Hold a bought camera module in the nose of a small drone and shade its lens. Datum: the lens's front, on its axis; distances run backward.

- The module has a lens barrel 7.4 mm across to 6.9 mm, then a sensor block 9.2 mm square to 11.9 mm. It goes in from behind, where its ribbon leaves, and is glued.
- It sees 117 degrees, through a glass 4.7 mm across whose edge lies 0.3 mm back. The holder must stay out of that view.
- Two 1.4 mm screws come from above, 5.9 mm back and 9 mm to each side. Their posts end 0.6 mm below the axis.
- The nose opening is 13.3 mm wide. The deck is 6.7 mm below the axis.
- Duct rims ahead take the collisions. A 15 N knock on the 69 g craft loads the 1.3 g camera with about 0.3 N.

Annual need: 30,000.

With only 0.3 N to carry, this holder is about location and stray light. ABS moulds accurately and takes glue well. The mould opens along the lens axis, and only the two screw holes need slides.

The seat follows the module: a bore 0.04 to 0.1 mm clear of the lens all round, then a square pocket of 9.35 mm that widens to the rear for draft. A 12 mm barrel surrounds the lens and leaves about 0.65 mm to the nose opening on each side. The rear box is 12.1 mm square, so it clears the deck.

The barrel reaches 1.2 mm ahead of the lens. Three 0.3 mm steps open it to 10.2 mm, which breaks up reflections. From the edge of the 4.7 mm glass the rim stands 61 degrees off axis, outside the 58.5 that the view needs.

Two lugs, 1.2 mm thick and centred on the axis, have 1.6 mm holes and 0.4 mm root fillets.

The model, in build123d:

```python
"""Camera holder. The origin lies on the lens's axis, 42.4 mm behind the lens's front; x runs backward and z up."""

import functools
from build123d import *

CLEAR_D = 1.6
HOLDER_X, HOLDER_SCREW_Y = -36.5, 9
ROOT_R = 0.4
BARREL_D = 12
BARREL_FRONT = -43.6
HOLDER_REAR = -30.5
HOLDER_LUG_T = 1.2
LENS_D = 7.4
LENS_FRONT = -42.4
SENSOR_W = 9.2
SENSOR_X = -35.5


def prism(points, z0, z1, draft=0):
    """An outline at z0, drawn to z1 and narrowing by the draft."""
    face = Face(Wire.make_polygon([(x, y, z0) for x, y in points]))
    face = face if face.normal_at().Z * (z1 - z0) > 0 else -face
    way = Vector(0, 0, z1 - z0)
    return Solid.extrude_taper(face, way, draft) if draft else Solid.extrude(face, way)


def block(x0, x1, y0, y1, z0, z1, draft=0):
    return prism([(x0, y0), (x1, y0), (x1, y1), (x0, y1)], z0, z1, draft)


def along_lens(points):
    """An outline of (r, x) turned about the lens's axis, which is the X of the camera's pieces."""
    return Solid.revolve(Face(Wire.make_polygon([(x, r, 0) for r, x in points])), 360, Axis.X)


def square_along_lens(width, x0, x1, draft=0):
    return Rot(Y=90) * block(-width / 2, width / 2, -width / 2, width / 2, x0, x1, draft)


def holder_room():
    """The seat of the camera module, from behind."""
    return along_lens([(0, LENS_FRONT), (LENS_D / 2 + 0.04, LENS_FRONT), (LENS_D / 2 + 0.1, SENSOR_X), (0, SENSOR_X)]).fuse(
        square_along_lens(SENSOR_W + 0.15, SENSOR_X, HOLDER_REAR, -0.7))


@functools.cache
def make_camera_holder():
    r, lens = BARREL_D / 2, LENS_D / 2
    with BuildPart() as holder:
        # barrel, with a stepped hood in front of the lens
        steps = [(lens + 0.04 + 0.4 * (k + e), LENS_FRONT - 0.3 * (k + 1)) for k in range(3) for e in (0.3, 1)]
        add(along_lens([(0, HOLDER_X), (r, HOLDER_X), (r - 0.1, BARREL_FRONT), (lens + 1.4, BARREL_FRONT), *steps[::-1], (lens + 0.04, LENS_FRONT), (0, LENS_FRONT)]))
        # box for the sensor and two lugs
        add(square_along_lens(BARREL_D + 0.1, HOLDER_X, HOLDER_REAR, 0.7))
        with BuildSketch():
            with Locations((HOLDER_X, 0)):
                RectangleRounded(3.8, 2 * HOLDER_SCREW_Y + 3.8, 1.2)
                with Locations((0, -HOLDER_SCREW_Y), (0, HOLDER_SCREW_Y)):
                    Circle(CLEAR_D / 2, mode=Mode.SUBTRACT)
        extrude(amount=HOLDER_LUG_T / 2, both=True)
        fillet([e for e in holder.edges(Select.NEW) if abs(abs(e.center().Z) - HOLDER_LUG_T / 2) < 0.01 and abs(e.center().Y) < r + 0.3], ROOT_R)
        add(holder_room(), mode=Mode.SUBTRACT)
    return holder.part


result = make_camera_holder()
```
